The left outer wing of a drone slides onto its boom and comes off for transport; this piece is the wing's inner end. The datum is where the 24 mm main spar's axis crosses the boom's. The spar runs straight outward and ends 255 mm out; a rib inside the wing slides over it 247 mm out. Two 8 mm pins reach 50 mm outward, 48 mm behind and 48 ahead of it, 11 and 9 mm lower; the front one has an upright 4.2 mm hole 43 mm out. The wing's own 18 mm tube starts 32 mm out, about 87 mm ahead and 1 mm lower, and sweeps back 15 degrees. A 6.8 mm plug sits 28 mm behind and 4 above. The boom's skin is about 25 mm out. The wing's 0.8 mm skins begin 62 mm out, with a 272 mm chord. The wing lifts 300 N, 600 mm out and 70 mm behind the spar. Sixty a year.

The spar takes the bending, from the wing's rib and from this piece's spar bore, whose middle is 54 mm out. The bore bears 300 x (600 - 247) / (247 - 54) = about 550 N, or 0.6 MPa on 24 x 41 mm, which is little for PA12. The pins take the twist. It is 300 x 70 = 21 N·m, or about 220 N on each pin, 96 mm apart.

It is printed in PA12 powder, as an outer blend with five sleeves inside could not leave a simple mould.

- **Outside:** it follows the boom with a 0.6 mm gap and blends into the wing's section.
- **Spigot:** 12 mm long, inside the skins, so they bond on flush.
- **Sleeves:** for spar, wing tube, both pins and plug. The sliding bores are 0.25 to 0.3 mm over size, so the wing goes on by hand.
- **Rib:** 4 mm thick, it ties the rear pin's sleeve to the upper and lower walls, which are only 1.6 mm and would otherwise not share its load.
- **Lock:** an upright 4.4 mm hole in a solid post lines up with the front pin's hole. One M4 bolt holds the wing on. Its head is sunk; its nut sits in a shallow recess below and stands out a little.

The part in CadQuery (millimetres):

```python
"""Left wing root, in the wing's own frame: X forward, Y outward, Z up, tilted 2.2 degrees nose up and 1.35 degrees tip up.
The origin is on the trailing edge; the datum, where the main spar's axis crosses the boom's, lies at (149.4, 0.3, 7.3)."""

import math
import cadquery as cq

GLUE = 0.15
SEAM = 0.6
BOOM_Y = 425
BOOM_Z, BOOM_PITCH = 237, 0.5  # the fairing's seam rises toward the nose
BOOM_ROWS = [
    (100, 212.3, 261.5, 25.5), (160, 212.3, 263.5, 32), (220, 212.3, 265.5, 38), (258, 212.3, 264, 35), (300, 212.3, 261, 27),
    (345, 212.3, 260.5, 25), (420, 213, 261, 25), (520, 212.5, 263, 25), (620, 212, 266, 25), (690, 212.5, 266.5, 25), (770, 216, 267, 25),
    (870, 218, 268, 26), (935, 218, 269.5, 33), (986, 217.5, 271, 38), (1024, 218, 270, 35), (1070, 219, 269, 27),
    (1150, 219, 270, 25), (1235, 219, 272, 25), (1330, 219, 270, 25.5), (1400, 218, 272, 33), (1458, 217, 274, 39), (1535, 217, 274, 39)]
BOOM_FULL = 2.5
WING_X, WING_Z, WING_CHORD = 471, 231, 280  # chord
WING_SWEEP, WING_DIHEDRAL, WING_INCIDENCE = 7.7, 1.35, 2.2
WING_TAPER = 0.135  # chord lost per mm of span
FOIL_UP, FOIL_DOWN = 0.08, 0.058  # of the chord
WING_WALL = 0.8
SKIN_FROM = 62
ROOT_ROWS = [(4, -22, 304, 25, 18.5, 0), (24, -8, 285, 23, 16.8, 0), (42, -6, 271, 22.1, 16, 0)]
SPAR_X = 620
SPAR_Z = 244
SPAR_D = 24
PINS = ((572, 233), (668, 235))
PIN_D = 8
PIN_RIB = 4  # ties the rear pin's sleeve to the wing root's upper and lower walls
WING_LEAD, PLUG_D, PLUG_Y = (592, 248), 6.8, (430, 440, 470)  # the wing's connector: its socket's back, the mating face, its plug's back
WING_BOLT_Y = 468
WING_BOLT_Z = (226, 259)
WING_SPARS = {"inner": (18, 2.5, 32, 775), "outer": (12.7, 1.2, 700, 1116)}  # diameter, wall, from y, to y
WING_SPAR_LINE = ((238, 25, 2), (-62, 1112, -0.4))


def section(x, y0, y1, z0, z1, n, slope):
    """The outline across X at x: y0 to y1 wide at z = 0, z0 to z1 high, of fullness n. Both halves lean in by slope, the draft."""
    y, half, edges = (y0 + y1) / 2, (y1 - y0) / 2, []
    for high in (z1, z0):
        lean = min(slope * abs(high), 0.6 * half)
        turns = [k * math.pi / 200 for k in range(201)]
        rise = [abs(math.sin(t)) ** (2 / n) if 0 < k < 200 else 0 for k, t in enumerate(turns)]
        fine = [(x, y + (half - lean * r) * math.copysign(abs(math.cos(t)) ** (2 / n), math.cos(t)), high * r) for t, r in zip(turns, rise)]
        points, step = spaced(fine, 12)
        ways = [cq.Vector(0, -lean, way * high).normalized() * step for way in (1, -1)]
        edges.append(cq.Edge.makeSpline(points, tangents=ways, parameters=list(range(13)), scale=False))
    return cq.Wire.assembleEdges(edges)


def spaced(fine, count):
    """Points at even steps along a fine polyline, and the step."""
    run = [0]
    for a, b in zip(fine, fine[1:]):
        run.append(run[-1] + math.dist(a, b))
    points = [fine[0]]
    for k in range(1, count):
        s = run[-1] * k / count
        i = sum(r <= s for r in run) - 1
        t = (s - run[i]) / (run[i + 1] - run[i])
        points.append(tuple(p + (q - p) * t for p, q in zip(fine[i], fine[i + 1])))
    points.append(fine[-1])
    return [cq.Vector(*p) for p in points], run[-1] / count


def flowing(rows, places, s):
    """The row at s, on curves that pass through the rows at their places and never overshoot them."""
    rates = [[(v - u) / (q - p) for u, v in zip(a, b)] for a, b, p, q in zip(rows, rows[1:], places, places[1:])]
    slopes = [rates[0], *([2 * p * q / (p + q) if p * q > 0 else 0 for p, q in zip(a, b)] for a, b in zip(rates, rates[1:])), rates[-1]]
    k = min(max(sum(p <= s for p in places) - 1, 0), len(rows) - 2)
    h = places[k + 1] - places[k]
    t = (s - places[k]) / h
    return [(1 + 2 * t) * (1 - t) ** 2 * a + t * (1 - t) ** 2 * h * p + t * t * (3 - 2 * t) * b + t * t * (t - 1) * h * q
            for a, b, p, q in zip(rows[k], rows[k + 1], slopes[k], slopes[k + 1])]


def row_at(rows, x):
    return flowing(rows, [r[0] for r in rows], x)


def walled(rows, x, wall):
    """The row (x, y0, y1, z0, z1, n) at x, drawn in by a wall that is measured square to the surface."""
    r, a, b = row_at(rows, x), row_at(rows, x - 1), row_at(rows, x + 1)
    return [x, *(r[i] + wall * math.hypot(1, (b[i] - a[i]) / 2) * (1 if i % 2 else -1) for i in range(1, 5)), r[5]]


def body(rows, at, wall, span, step=30, draft=1.5):
    """A smooth solid along X through rows (x, y0, y1, z0, z1, n), parted at z = 0 of the frame at.
    wall: the room inside; span: only that length."""
    x0, x1 = span
    count = max(round((x1 - x0) / step), 4)
    laid = [walled(rows, x0 + (x1 - x0) * k / count, wall) for k in range(count + 1)]
    return cq.Solid.makeLoft([section(*r, math.tan(math.radians(draft))).moved(at) for r in laid])


def block(x0, x1, y0, y1, z0, z1):
    return cq.Solid.makeBox(x1 - x0, y1 - y0, z1 - z0, cq.Vector(x0, y0, z0))


def rod(d, a, b):
    a, b = cq.Vector(a), cq.Vector(b)
    return cq.Solid.makeCylinder(d / 2, (b - a).Length, a, b - a)


BOOM_AT = cq.Location((0, 0, BOOM_Z), (0, 1, 0), -BOOM_PITCH)  # the fairing's own frame, seen from the boom's
BOOM = [(x, -half, half, low - (seam := BOOM_Z + x * math.tan(math.radians(BOOM_PITCH))), high - seam, BOOM_FULL) for x, low, high, half in BOOM_ROWS]


def foil_height(u):
    """The aerofoil's height at u of the chord from its nose; 1 at the crest."""
    return 2.6 * math.sqrt(max(u, 0)) * (1 - u)


def foil_side(chord, high, edge, wall=0.0, cut=0.0):
    """Points (distance from the trailing edge, height) on one face of an aerofoil with a blunt trailing edge, drawn in by wall and shortened by cut."""
    shares = [(1 - cut / chord) * (k / 14) ** 2 for k in range(15)]

    def face(u):
        return cq.Vector(chord * (1 - u), high * foil_height(u) + edge * u)

    def normal(u):
        if not u:
            return cq.Vector(1, 0)
        along = (face(max(u - 1e-4, 0)) - face(u + 1e-4)).normalized()
        return cq.Vector(-along.y, along.x)

    return [face(u) - normal(u) * wall for u in shares]


def foil(y, x0, x1, up, down, z, wall=0.0):
    """A wing section at y from the trailing edge (x0, z) to the leading edge x1; with wall, the room inside it."""
    cut = 9 * wall
    faces = []
    for high, way in ((up, 1), (down, -1)):
        points = foil_side(x1 - x0, high, 0.8, wall, cut)
        points[-1] = cq.Vector(cut, max(points[-1].y, 0.3))
        faces.append([cq.Vector(x0 + p.x, y, z + way * p.y) for p in points])
    round_nose = faces[0][::-1] + faces[1][1:]
    return cq.Wire.assembleEdges([
        cq.Edge.makeSpline(round_nose, parameters=list(range(len(round_nose)))),
        cq.Edge.makeLine(faces[1][-1], faces[0][-1])])


def wing_row(y):
    """Trailing edge, leading edge and the heights over and under the chord, y out from the boom."""
    tail, chord = -y * math.tan(math.radians(WING_SWEEP)), WING_CHORD - WING_TAPER * y
    return y, tail, tail + chord, FOIL_UP * chord, FOIL_DOWN * chord


ON_BOOM = cq.Location((0, BOOM_Y, 0))
# from the aircraft's frame into the outer wing's own: origin on the trailing edge, chord along X, span along Y
INTO_WING = (cq.Location((0, 0, 0), (0, 1, 0), WING_INCIDENCE)
             * cq.Location((0, 0, 0), (1, 0, 0), -WING_DIHEDRAL)
             * cq.Location((-WING_X, -BOOM_Y, -WING_Z)))


def spar_point(y):
    a, b = (cq.Vector(*p) for p in WING_SPAR_LINE)
    return a + (b - a) * ((y - a.y) / (b.y - a.y))


def boom_near(x0, x1):
    """The left boom's skin between x0 and x1, grown by a seam, as seen from the wing's frame."""
    return body(BOOM, INTO_WING * ON_BOOM * BOOM_AT, -SEAM, (x0, x1), step=18)


def in_wing(x, y, z):
    return (INTO_WING * cq.Location((x, y, z))).toTuple()[0]


def wing_end(rows, y0, y1, wall=0.0):
    """A piece of the outer wing between y0 and y1 through rows that end in their rise."""
    laid = [row_at(rows, y0 + (y1 - y0) * k / 6) for k in range(7)]
    return cq.Solid.makeLoft([foil(*r, wall) for r in laid])


def wing_plug(y0, y1, wall):
    return cq.Solid.makeLoft([foil(*wing_row(y), 0, wall) for y in (y0, y1)], True)


def spanwise(d, x, z, y0, y1):
    return rod(d, in_wing(x, y0, z), in_wing(x, y1, z))


def upward(d, z0, z1):
    return rod(d, in_wing(PINS[1][0], WING_BOLT_Y, z0), in_wing(PINS[1][0], WING_BOLT_Y, z1))


def make_wing_root():
    """The blend into the boom, with a spigot for the skins; sleeves inside"""
    rows = [*ROOT_ROWS, (*wing_row(SKIN_FROM), 0), (*wing_row(SKIN_FROM + 20), 0)]
    end, spar_d = SKIN_FROM - 0.3, WING_SPARS["inner"][0]
    rib_x = PINS[0][0] - WING_X
    sleeves = [block(SPAR_X - WING_X - 16, SPAR_X - WING_X + 16, 33, 90, -40, 40), rod(spar_d + 4, spar_point(34), spar_point(90))]
    sleeves += [spanwise(PIN_D + 6, x, z, BOOM_Y + 34, BOOM_Y + 60) for x, z in PINS]
    sleeves += [block(rib_x - PIN_RIB / 2, rib_x + PIN_RIB / 2, 35, SKIN_FROM - 3, -40, 40)]
    sleeves += [spanwise(d, WING_LEAD[0] + x, WING_LEAD[1], BOOM_Y + 35, PLUG_Y[2]) for d, x in ((11, 0), (8, 5), (8, 10))]
    room = wing_end(rows, 2, SKIN_FROM - 4, 1.6).cut(*sleeves)
    root = (
        cq.Workplane(obj=wing_end(rows, rows[0][0], end))
        .union(cq.Workplane(obj=wing_plug(end - 1, SKIN_FROM + 12, WING_WALL + GLUE)))
        .cut(cq.Workplane(obj=wing_plug(SKIN_FROM - 2, SKIN_FROM + 14, WING_WALL + 1.4).cut(*sleeves)))
        .cut(cq.Workplane(obj=room))
        .cut(cq.Workplane(obj=boom_near(420, 800)))
        .union(cq.Workplane(obj=upward(15, 200, 280)).intersect(cq.Workplane(obj=wing_end(rows, 28, 58, 0.5))))
    )
    holes = [
        spanwise(SPAR_D + 0.25, SPAR_X, SPAR_Z, 400, 520),
        *(spanwise(PIN_D + 0.3, x, z, 400, 480) for x, z in PINS),
        spanwise(PLUG_D + 0.3, *WING_LEAD, 450, 494),
        rod(spar_d + 0.2, spar_point(28), spar_point(90)),
        upward(4.4, 200, 280),
        upward(9, WING_BOLT_Z[1], 280),
        upward(11, 200, WING_BOLT_Z[0]),
    ]
    for hole in holes:
        root = root.cut(cq.Workplane(obj=hole))
    return root


result = make_wing_root()
```
